Please design the part that holds the front fan of a server's right-hand air lane and stops air from flowing back round it. Datum: x from the chassis centre, y back from the front face, z from the underside. Right is as seen from the rear.

- Lane: divider at x 90, wall at 223, floor at z 1, lid at 86.5. Between z 68 and 73.2 the wall steps in to x 221.8, and stays there up to the lid.
- Fan: 80 × 38 mm, front at y 21, centre x 161, z 42, holes on a 71.5 mm square.
- Divider flange: front at y 21, x 89 to 102, 3.2 mm holes at x 96.5, z 14 and 66.
- Wall holes: y 55, z 19 and 58.
- A card cage's top rests here at z 83.5; its M3 screw is at x 105, y 57.
- The front grille's back is at y 1. Its M3 screws at x 116, z 21 and 67 need threads there, and pull forward with 60 N together when the server is drawn out.

Yearly need: 3,000.

Fan, cage and grille all need a fixed point at this end of the lane, and one folded plate gives them all. It is 1 mm galvanised steel, punched and folded.

The plate fills the lane from x 91 to the wall and up to z 86, except over the shelf, where a gap 25 mm wide and 3 mm high stays open under the lid. With the narrow slits along the lid, wall and divider, about 170 mm² stays open. That is under 4% of the fan opening's area, so little air can return past the fan. A 76 mm opening matches the fan's bore. Two countersunk holes on a diagonal take self-tapping fan screws.

A flange runs 42 mm back along the wall to reach the wall holes. At the top, a 23 mm wide shelf runs 43 mm back under the cage's top, with a tapped collar for its screw. A relief beside the shelf lets it fold without tearing the plate.

Two 4.2 mm holes take clinched 20 mm standoffs, which reach the grille. They stand about 20 mm from the divider's rivets, so their pull has a short way into the divider.

The part in FreeCAD (millimetres):

```python
"""Right front bracket. Here y runs forward, and the server's front face is at y 800."""

import FreeCAD as App
import Part
from FreeCAD import Vector

SIDES = (1, -1)
T, R = 1, 1  # thickness, inside radius
BEND = R + T
RELIEF = 1.2
M3, M3_CLEAR, FLAT_HEAD, COLLAR_H, STANDOFF_D = 3, 3.2, 4.6, 1.1, 4.2
HALF, HEIGHT = 224, 87.5
INSIDE, CEILING = HALF - T, HEIGHT - T
RIM_TOP = CEILING - 0.2
FAN_HOLES = 71.5
FAN_BORE = 76
FAN_Z = 42
FAN_CLEAR = 5.1
FAN_HEAD = 6.4
LANE_FAN_X = 161
FRONT_PLATE = 779
MIDDLE = 376
DIVIDER = 90
CAGE_TOP = 84.5
CAGE_SCREW_X, CAGE_SCREW_Y = 105, 9
SHELF = CAGE_TOP - T
FRONT_MID = 44

FACE = FRONT_PLATE + T  # front of the plate
INNER, TOP = DIVIDER + 1, RIM_TOP - 0.3
WALL_END, SHELF_END = 738, 737
SHELF_X = CAGE_SCREW_X + 9

# Points on the wall are (y, z), those on the front of the plate (z, x)
FRONT_RIVETS = [(745, z) for z in (19, 58)]
BRACKET_RIVETS = [(z, 96.5) for z in (14, 66)]
FRONT_FAN_SCREWS = [(FAN_Z + s * FAN_HOLES / 2, LANE_FAN_X + s * FAN_HOLES / 2) for s in SIDES]
GRILLE_SCREWS = [(FRONT_MID + s * 23, 116) for s in SIDES]

BACK = Vector(0, -1, 0)


def bent_strip(corner, a, b, along):
    """Sheet with legs a and b from its outer corner, bent between them and extruded along."""
    u, v = Vector(a).normalize(), Vector(b).normalize()
    center = corner + (u + v) * BEND
    out = (u + v).normalize() * -1
    outer_a, outer_b = center - v * BEND, center - u * BEND
    inner_a, inner_b = center - v * R, center - u * R
    end_a, end_b = corner + a, corner + b
    wire = Part.Wire([
        Part.LineSegment(end_a, outer_a).toShape(),
        Part.Arc(outer_a, center + out * BEND, outer_b).toShape(),
        Part.LineSegment(outer_b, end_b).toShape(),
        Part.LineSegment(end_b, end_b + u * T).toShape(),
        Part.LineSegment(end_b + u * T, inner_b).toShape(),
        Part.Arc(inner_b, center + out * R, inner_a).toShape(),
        Part.LineSegment(inner_a, end_a + v * T).toShape(),
        Part.LineSegment(end_a + v * T, end_a).toShape(),
    ])
    return Part.Face(wire).extrude(along)


def front_hole(z, x, diameter):
    return Part.makeCylinder(diameter / 2, T, Vector(x, FACE, z), BACK)


def front_sink(z, x, diameter, head):
    """A 90 degree countersink."""
    return Part.makeCone(head / 2, diameter / 2, (head - diameter) / 2, Vector(x, FACE, z), BACK)


# A plate across the right lane, cut away around the shelf
plate = Part.makeBox(INSIDE - BEND - INNER, T, TOP - T, Vector(INNER, FRONT_PLATE, T))
notch_z = SHELF - BEND - 1
notch = Part.makeBox(
    SHELF_X - INNER + 2 * RELIEF, T, TOP - notch_z, Vector(INNER - RELIEF, FRONT_PLATE, notch_z)
)

# A flange on the wall
flange = bent_strip(
    Vector(INSIDE, FACE, 5),
    Vector(-5, 0, 0),
    Vector(0, WALL_END - FACE, 0),
    Vector(0, 0, 67 - 5),
)

# A shelf for the cages
shelf = bent_strip(
    Vector(INNER, FACE, SHELF),
    Vector(0, 0, -5),
    Vector(0, SHELF_END - FACE, 0),
    Vector(SHELF_X - INNER, 0, 0),
)

# An extruded collar, tapped M3, under the shelf
cage_screw = Vector(CAGE_SCREW_X, 2 * MIDDLE - CAGE_SCREW_Y, SHELF - T - COLLAR_H)
collar = Part.makeCylinder((M3 + T) / 2, COLLAR_H, cage_screw)

bracket = plate.cut(notch).multiFuse([flange, shelf, collar]).removeSplitter()

# Fan opening, rivets and screws
holes = [front_hole(FAN_Z, LANE_FAN_X, FAN_BORE)]
sinks = []
for points, diameter, head in (
    (FRONT_FAN_SCREWS, FAN_CLEAR, FAN_HEAD),
    (BRACKET_RIVETS, M3_CLEAR, FLAT_HEAD),
):
    for z, x in points:
        holes.append(front_hole(z, x, diameter))
        sinks.append(front_sink(z, x, diameter, head))
for y, z in FRONT_RIVETS:
    holes.append(Part.makeCylinder(M3_CLEAR / 2, T, Vector(INSIDE - T, y, z), Vector(1, 0, 0)))
for z, x in GRILLE_SCREWS:
    holes.append(front_hole(z, x, STANDOFF_D))
holes.append(Part.makeCylinder(M3 / 2, T + COLLAR_H, cage_screw))

for tool in holes + sinks:
    bracket = bracket.cut(tool)

result = bracket.removeSplitter()
Part.show(result)
```
